Between a robot's shoulder reducer and its first arm, 52.5 mm below, a hollow part must carry torque and tilt round thirteen cables and tubes. Datum: the joint's axis, arm's top face. The reducer above has an 80 mm pilot, 4 mm high, and twelve M5 threads, 10 mm deep, on a 100 mm circle from 15°. Out of it hangs a steel sleeve: a 64 mm flange with screw heads down to 8.65 mm below the reducer's face, then a hexagon 45.9 mm across flats, ending 21 mm below, one corner at 0°. It drives the hard stop, with an estimated 950 N m in a crash. The arm has an 86 mm bore, 10 mm deep, six M6 screws on 100 mm from 0°, 16.5 mm long above its face, and at 150° a hole, 5.5 mm deep, for a 5 × 12 mm dowel that is pressed into the hollow part. A rubber cable bush is pressed into a 76 mm bore at the foot. Loads: 216 N m drive peak, 580 N m tilt. 500 a year.

The piece is round apart from one hexagon, so I turn it from 6061, drill both faces and mill the socket. Paint leaves the joint faces bare.

A 120 mm outside gives a 22 mm wall round the 76 mm bore. Both screw circles fit in it: the reducer's screws at 15° and every 30° on, the arm's threads between them, with 5.3 mm of metal from counterbore to thread. The reducer's screws go in from below through deep counterbores and grip 12 mm, so M5 × 20 screws get 8 mm of thread. Tilt loads the worst one with 4 × 580 / (12 × 0.1) = 1.9 kN.

The upper recess is 9 mm deep, which just clears the sleeve's screw heads. Below it a 12 mm web holds the hexagon socket, 46 mm across flats, first turned to 44 mm. Its crash pressure, an estimated 340 MPa, is to be tested. A 3 mm spigot centres the arm. The M6 threads are 18 mm deep.

CAD program (FreeCAD, mm):

```python
"""J1 collar."""

import math
import FreeCAD as App
import Part
from FreeCAD import Vector

UP, DOWN = Vector(0, 0, 1), Vector(0, 0, -1)
PITCH = {3: 0.5, 4: 0.7, 5: 0.8, 6: 1, 10: 1.5, 12: 1}  # ISO coarse; M12 is fine
DRILL_POINT = 140
LEAD_IN = 0.5
EDGE_BREAK = 0.4  # the lead-in of the hexagon socket


def ring(d, count, first=0):
    return [(d / 2 * math.cos(a), d / 2 * math.sin(a)) for a in (math.radians(first + 360 * k / count) for k in range(count))]


class Holes:
    """Like holes. kind: drilled, tapped, reamed or counterbored (a flat floor)."""

    def __init__(self, kind, at, along, d, depth, through=False):
        self.kind, self.at, self.along = kind, at, along
        self.d, self.depth, self.through = d, depth, through

    @property
    def core(self):
        return round(self.d - PITCH[self.d], 2) if self.kind == "tapped" else self.d - 0.2 if self.kind == "reamed" else self.d

    @property
    def drilled_to(self):
        return self.depth + (0 if self.through else 2 * PITCH[self.d] if self.kind == "tapped" else 1 if self.kind == "reamed" else 0)


def holes(kind, spots, z, along, d, depth=0, through=False):
    return Holes(kind, [Vector(x, y, z) for x, y in spots], along, d, depth, through)


def revolved(points):
    """The round solid with the half section (r, z)."""
    corners = [Vector(r, 0, z) for r, z in points]
    face = Part.Face(Part.makePolygon(corners + corners[:1]))
    return face.revolve(Vector(0, 0, 0), Vector(0, 0, 1), 360)


def cut_holes(part, *groups):
    """Subtracts the holes from the part."""
    tools = []
    for h in groups:
        r, core = h.d / 2, h.core / 2
        if h.through or h.kind == "counterbored":
            half = [(0, -1), (r, -1), (r, h.depth + h.through), (0, h.depth + h.through)]
        else:
            step = [(core, h.depth), (core, h.drilled_to)] if core < r else []
            half = [(0, -1), (r, -1), (r, h.depth), *step, (0, h.drilled_to + core / math.tan(math.radians(DRILL_POINT / 2)))]
        tool = revolved(half)
        turn = App.Rotation(Vector(0, 0, 1), h.along)
        tools += [tool.transformed(App.Placement(p, turn).toMatrix()) for p in h.at]
    return part.cut(tools)


def chamfered(corners):
    """Corners (r, z) or (r, z, chamfer) as a plain list of points."""
    points = []
    for before, corner, after in zip([corners[-1], *corners], corners, [*corners[1:], corners[0]]):
        if len(corner) == 2:
            points.append(corner)
            continue
        for other in (before, after):
            share = corner[2] / math.dist(other[:2], corner[:2])
            points.append(tuple(c + (o - c) * share for c, o in zip(corner[:2], other)))
    return points


Z_FLANGE = -20
Z_ARM_TOP = -116.5


class J1_GEAR:
    height = 44
    out_pilot = 80
    out_circle = 100


GEAR_SCREWS = 12
GEAR_FIRST = 15
OUT_PILOT_H = 4


class DOWEL:  # both holes are blind, so that it can't work out
    d = 5
    tight = 7


class DRIVE:  # the sleeve's hexagon, and its socket in the collar or the output flange
    corner = 3


class J1_STOP:
    hexagon = 46
    drive = 12


class SLEEVE:
    flange = 3
    heads = 2


def gear_output(gear):
    return ring(gear.out_circle, GEAR_SCREWS, GEAR_FIRST)


Z_COLLAR = Z_FLANGE - J1_GEAR.height


class COLLAR:  # origin at its foot
    d = 120
    height = Z_COLLAR - Z_ARM_TOP
    spigot = 86
    spigot_h = 3
    bore = 76
    seat = OUT_PILOT_H + SLEEVE.flange + SLEEVE.heads
    under_heads = 12


COLLAR_WEB = COLLAR.height - COLLAR.seat - J1_STOP.drive  # the underside of the web that takes the sleeve's hexagon
COLLAR_SCREWS, COLLAR_DOWEL = ring(J1_GEAR.out_circle, 6), ring(J1_GEAR.out_circle, 1, 150)
COLLAR_HOLES = dict(
    reducer=holes("drilled", gear_output(J1_GEAR), COLLAR.height, DOWN, 5.5, COLLAR.under_heads, True),
    reducer_heads=holes("counterbored", gear_output(J1_GEAR), 0, UP, 9.5, COLLAR.height - COLLAR.under_heads),
    arm=holes("tapped", COLLAR_SCREWS, 0, UP, 6, 18),
    dowel=holes("reamed", COLLAR_DOWEL, 0, UP, DOWEL.d, DOWEL.tight))
FIT = 0.02  # play of a pilot in its H7 bore, off the pilot
COLLAR_CORE = J1_STOP.hexagon - 2  # the turned hole that the hexagon socket is milled from
COLLAR_SECTION = [
    (COLLAR.bore / 2, -COLLAR.spigot_h, LEAD_IN), ((COLLAR.spigot - FIT) / 2, -COLLAR.spigot_h, LEAD_IN), ((COLLAR.spigot - FIT) / 2, 0), (COLLAR.d / 2, 0, LEAD_IN),
    (COLLAR.d / 2, COLLAR.height, LEAD_IN), (J1_GEAR.out_pilot / 2, COLLAR.height, LEAD_IN), (J1_GEAR.out_pilot / 2, COLLAR.height - COLLAR.seat),
    (COLLAR_CORE / 2, COLLAR.height - COLLAR.seat), (COLLAR_CORE / 2, COLLAR_WEB), (COLLAR.bore / 2, COLLAR_WEB)]


def cut_drive_socket(part, s, z):
    """Subtracts the socket, which opens upward at z, with its lead-in."""
    across_corners = s.hexagon / math.cos(math.radians(30))
    corners = [Vector(x, y, z - s.drive - 1) for x, y in ring(across_corners, 6)]
    socket = Part.Face(Part.makePolygon(corners + corners[:1])).extrude(Vector(0, 0, s.drive + 2))
    upright = [e for e in socket.Edges if abs(e.Vertexes[0].Z - e.Vertexes[-1].Z) > 1]
    part = part.cut(socket.makeFillet(DRIVE.corner + 0.2, upright))
    mouth = [e for e in part.Edges
             if all(abs(v.Z - z) < 1e-4 and math.hypot(v.X, v.Y) < across_corners / 2 for v in e.Vertexes)]
    return part.makeChamfer(EDGE_BREAK, mouth)


collar = revolved(chamfered(COLLAR_SECTION))
collar = cut_drive_socket(collar, J1_STOP, COLLAR.height - COLLAR.seat)
collar = cut_holes(collar, *COLLAR_HOLES.values())

result = collar
Part.show(result)
```
